- Job: carries a robot's wheel on its driven axle stub, turns it, and holds an encoder disc.
- Datum: outer face of the wheel bearing's inner ring (10.6 mm outside; the fixed outer ring around it must not be touched). Distances run outward.
- Stub: 7.98 mm to 24 mm, then M6.
- Drive: a loose hardened pin, 2.5 x 16 mm, crosses the stub at 2.5 mm. Nothing else keeps it in.
- Encoder disc: 1 mm thick, hexagon hole 17.2 mm across flats, inner face at 5 mm.
- Rim: hexagon socket 17.2 mm across flats from 6 to 26 mm, closed by a web at 26 mm. The M6 nut on that web must clamp everything down to the bearing ring.
- Room: a fixed sensor board stands outside 13 mm radius up to the disc. Its fixed seat, of sintered nylon, reaches in to 9 mm from the axis and ends at 0.8 mm.
- Peak torque 7.3 N m, both ways; dry dust.
- 8 a year.

The hub has to pass torque from a thin pin to a 17 mm hexagon and also act as a clamped spacer. I turn it from 6061-T6 bar and mill the hexagon and the slot.

It starts with a 10.4 mm collar, 1.5 mm long, so that it presses on the inner ring only. Then comes a 22 mm flange up to 5 mm, against which the disc sits. Behind a collar of 1 mm this flange would turn only 0.2 mm clear of the sensor board's seat, which can come out of sintering 0.3 mm too high and rub. The collar of 1.5 mm leaves 0.7 mm, and the flange still closes the slot over the pin, which lies from 1.25 to 3.75 mm. The hexagon runs from 5 to 26 mm, past the end of the 7.98 mm stub, so the nut clamps the hub and not the shoulder.

A slot 2.6 mm wide and 4 mm deep drops over the pin. It is 18 mm long in the 22 mm flange, so its ends stay closed and the pin cannot creep out. Each half of the pin pushes with 7.3 / 0.012 = 608 N. The slot's walls are flat, so the round pin bears along a line 4 mm long, not over its full 2.5 mm, and beds into the alloy. At 800 MPa, about three times the alloy's yield, the groove grows to 608 / (4 x 800) = 0.19 mm wide and 0.19 x 0.19 / (8 x 1.25) = 0.004 mm deep, somewhat deeper at the pin's ends. The hub carries the peak, but reversals in dust will slowly widen the slot, so its play must be checked whenever the wheel is off. The 8 mm bore slides on by hand.

CAD program (build123d, mm):

```python
"""Wheel hub; z runs outward along the stub, and the bearing ring's outer face lies at z = 24."""

from build123d import *

CUT = Mode.SUBTRACT
EDGE = 0.4  # lead-in chamfer of turned pieces
HUB_AF = 17  # wheel hexagon of 1:8 trucks
DISC_AT = 29
HUB_SLOT_L = 18
HUB_SLOT_END = 28
HUB_END = 50
PIN_D = 2.5


def stepped(start, steps, sign):
    """(r, z) along steps of (diameter, end), with shoulders and mouths chamfered; sign is 1 outside, -1 inside."""
    points, radii = [], [d / 2 for d, _ in steps]
    for k, (d, end) in enumerate(steps):
        r = d / 2
        rises = [(r - radii[j]) * (sign > 0) if 0 <= j < len(steps) else 1 for j in (k - 1, k + 1)]
        a, b = (min(EDGE, rise / 2, (end - start) / 4) if r and rise > 0 else 0 for rise in rises)
        points += [(r - sign * a, start), (r, start + a)] if a else [(r, start)]
        points += [(r, end - b), (r - sign * b, end)] if b else [(r, end)]
        start = end
    return points


def revolved(points, mode=Mode.ADD):
    with BuildSketch(Plane.XZ) as half:
        with BuildLine():
            Polyline(*points, close=True)
        make_face()
    revolve(half.sketch, Axis.Z, mode=mode)


def turned(start, outside, inside=None):
    """A turned body along z from start; outside and inside are steps of (diameter, end)."""
    revolved(stepped(start, outside, 1) + stepped(start, inside or [(0, outside[-1][1])], -1)[::-1])


HUB = (24, [(10.4, 25.5), (22, DISC_AT), (20, HUB_END)], [(8, HUB_END)])  # the collar holds the flange 0.7 clear of the sensor board's seat

with BuildPart() as hub:
    turned(*HUB)
    with BuildSketch(Plane.XY.offset(DISC_AT)):
        Circle(12)
        RegularPolygon(HUB_AF / 2, 6, major_radius=False, mode=CUT)
    extrude(amount=HUB_END - DISC_AT, mode=CUT)
    with BuildSketch():  # the slot drops over the stub axle's pin, and keeps it in
        SlotOverall(HUB_SLOT_L, PIN_D + 0.1)
    extrude(amount=HUB_SLOT_END, mode=CUT)

result = hub.part
```
